Each robot has two of these air passages, 400 a year in all. They lead dusty air from a slot in the deck down into a suction duct.
- Datum: body middle x = 0, ground under the wheels z = 0, body front y = 0.
- Top: the deck's foam seal presses on it at z = 106. The slot is 40 mm long across the body and 5 wide, centred at x = 56.5, y = 150.
- Bottom: the duct's flat top at z = 54 has a port 12 mm across and 24 along the body, centred at x = 35, y = 150. M4 nuts sit 21 mm before and behind the port's centre.
- Neighbours: a wall at x = 25.5, a lip from x = 82 at the top, and a motor beyond x = 54 up to z = 68.
- Dust must not settle in it. Hand tools only.

The passage shifts 21.5 mm sideways over 52 mm of height, and its long side turns from along the body to across it. Bent sheet would need several welded pieces. A mould would need a tool for only 400 a year. Printing PA12 powder gives the shape directly.

Inside, it runs from 12 x 24 mm at the port to 42 x 8 mm under the slot. Both are larger than the slot's own 195 mm², so the funnel doesn't throttle the air. The flattest wall still stands at about 50 degrees, which helps dust to slide down.

Walls are 2.5 mm thick, measured level. At the top they form a flat rim of 47 x 13 mm for the seal, which ends at x = 80, short of the lip. Low down the body stays narrow and passes the motor. The 3 mm foot is 18 x 52 mm and has a 4.5 mm hole at each end, clear of the funnel's walls.

CAD program (CadQuery, mm):

```python
"""Intake funnel. Its origin is the port's centre on the duct's top: x = 35, y = 150, z = 54 in the brief."""

import cadquery as cq

CLEAR = {3: 3.4, 4: 4.5, 5: 5.5, 6: 6.6, 8: 8.4}
RIM_Z = 106
SLOT_X = 56.5
SLOT_L = 40
SLOT_W = 5
DUCT_Z = 54
PORT_X, PORT_W, PORT_L = 35, 12, 24  # where a funnel opens into the duct
FUNNEL_FOOT, FUNNEL_SCREW, FUNNEL_WALL = 3, 21, 2.5

high, lean, wall = RIM_Z - DUCT_Z, SLOT_X - PORT_X, 2 * FUNNEL_WALL


def duct(more, low):
    sections = []
    for z, x, w, l in (
        (low, 0, PORT_W, PORT_L),
        (2 * FUNNEL_FOOT, 0, PORT_W, PORT_L),
        (high - FUNNEL_FOOT, lean, SLOT_L + 2, SLOT_W + 3),
        (high, lean, SLOT_L + 2, SLOT_W + 3),
    ):
        section = cq.Sketch().rect(w + more, l + more).vertices().fillet(2 + more / 2).reset()
        sections.append(section.moved(cq.Location(cq.Vector(x, 0, z))))
    return cq.Workplane("XY").placeSketch(*sections).loft(ruled=True)


foot = (
    cq.Workplane("XY")
    .rect(PORT_W + wall + 1, 2 * FUNNEL_SCREW + 10)
    .extrude(FUNNEL_FOOT)
    .edges("|Z")
    .fillet(4)
    .faces(">Z")
    .workplane(origin=(0, 0, FUNNEL_FOOT))
    .pushPoints([(0, FUNNEL_SCREW), (0, -FUNNEL_SCREW)])
    .hole(CLEAR[4])
)
funnel = foot.union(duct(wall, FUNNEL_FOOT)).cut(duct(0, 0))

result = funnel
```
